We need a comb that drives the contacts of 8P, 6P and 4P plugs through the wires' insulation, 50,000 a year. Measure from a point 15.8 mm above the jaw pin; x runs away from the tool's pivot.

Contacts sit at 1.02 mm pitch in slots 0.56 mm wide. The rows are centred on x = −14, 0 and 11. The plugs bear on anvils at y = 2.8, 1.8 and 1.8, are 6.6 mm high at the contacts, and should finish at 5.95 mm, never under 5.89. Under load the tool gives way by 1.15, 0.75 and 0.65 mm, so allow for it.

The comb is fixed to a carrier's rear wall, which has two 3 mm pegs, 1 mm high, at (−12, −15.2) and (8.5, −15.2). The 4 mm jaw pin passes at (0, −15.8). The middle row also runs in a guide groove 5.48 mm wide. Expect 500 N on the 8P row, or 1,030 N in a jam.

Give is the main question, so the tips stand higher than the crimp height alone would ask: 4.80, 5.20 and 5.30 mm from the anvils with the tool empty.

The teeth are 0.32 mm wide, which leaves 0.12 mm a side in the plug's slots. They are 0.7 mm high, so the floors between them meet the plug's ribs at 6.6 − 0.7 = 5.9 mm and keep a soft plug from being crushed further.

The comb is blanked from 2.5 mm C45, and the gaps are slit with a saw, so they are straight and open. In a jam each of eight teeth carries 129 N on 0.8 mm², about 160 MPa.

The six-tooth tongue is 5.42 mm wide over its outer teeth and fits the guide groove with 0.06 mm of play. Two 3.1 mm holes fit the pegs, and the comb is copper brazed there. Drilling for the pin, hardening, and grinding of tips and guide flanks follow in the brazed set.

CAD program (FreeCAD, mm):

```python
"""Contact comb."""

import FreeCAD as App
import Part
from FreeCAD import Vector

PLATE = 2.5  # thickness of the sheet
PIN_Y = 15.8
# x, anvil, contacts, give
NESTS = [(-14, 2.8, 8, 1.15),
         (0, 1.8, 6, 0.75),
         (11, 1.8, 4, 0.65)]
CRIMP = 5.95
CONTACT_PITCH = 1.02
TOOTH_W, TOOTH_H = 0.32, 0.7  # for the plug's slots of 0.56
TIPS = [anvil - CRIMP + give for x, anvil, contacts, give in NESTS]
COMB_W = [(contacts - 1) * CONTACT_PITCH + TOOTH_W for x, anvil, contacts, give in NESTS]
UNDERSIDE = -10
ROOT_R = 0.5
HOLDER_RIGHT = 13.7
JAW_HOLE = 4.05
PEGS = [(-12, -15.2), (8.5, -15.2)]
PEG_D = 3
BRAZE_GAP = 0.05


def tongue(x, width, root, tip, radius, root_radius=ROOT_R):
    return [(x + width / 2, root, root_radius), (x + width / 2, tip, radius), (x - width / 2, tip, radius), (x - width / 2, root, root_radius)]


COMB = [(-21.8, UNDERSIDE, 1), (-21.8, -17, 2), (-15.5, -20.3, 2), (HOLDER_RIGHT, -20.3, 3), (HOLDER_RIGHT, UNDERSIDE, 0.4),
        *[c for nest, width, tip in [*zip(NESTS, COMB_W, TIPS)][::-1] for c in tongue(nest[0], width, UNDERSIDE, tip, 0)]]


def plate(corners, thickness, holes):
    """A flat blank that stands on z = 0; holes are (place, diameter)."""
    points = [Vector(x, y, 0) for x, y, radius in corners]
    part = Part.Face(Part.makePolygon(points + points[:1])).extrude(Vector(0, 0, thickness))
    for x, y, radius in corners:
        if radius > 0:
            middle = Vector(x, y, thickness / 2)
            edge = min(part.Edges, key=lambda e: e.CenterOfMass.distanceToPoint(middle))
            part = part.makeFillet(radius, [edge])
    return part.cut([Part.makeCylinder(d / 2, thickness, Vector(x, y, 0)) for (x, y), d in holes])


comb = plate(COMB, PLATE, [((0, -PIN_Y), JAW_HOLE), *[(place, PEG_D + 2 * BRAZE_GAP) for place in PEGS]])
gaps = []
for (x, anvil, contacts, give), width, tip in zip(NESTS, COMB_W, TIPS):
    for i in range(contacts - 1):
        left = x - width / 2 + TOOTH_W + i * CONTACT_PITCH
        gaps.append(Part.makeBox(CONTACT_PITCH - TOOTH_W, 2 * TOOTH_H, 2 * PLATE,
                                 Vector(left, tip - TOOTH_H, -PLATE / 2)))

result = comb.cut(gaps)
Part.show(result)
```
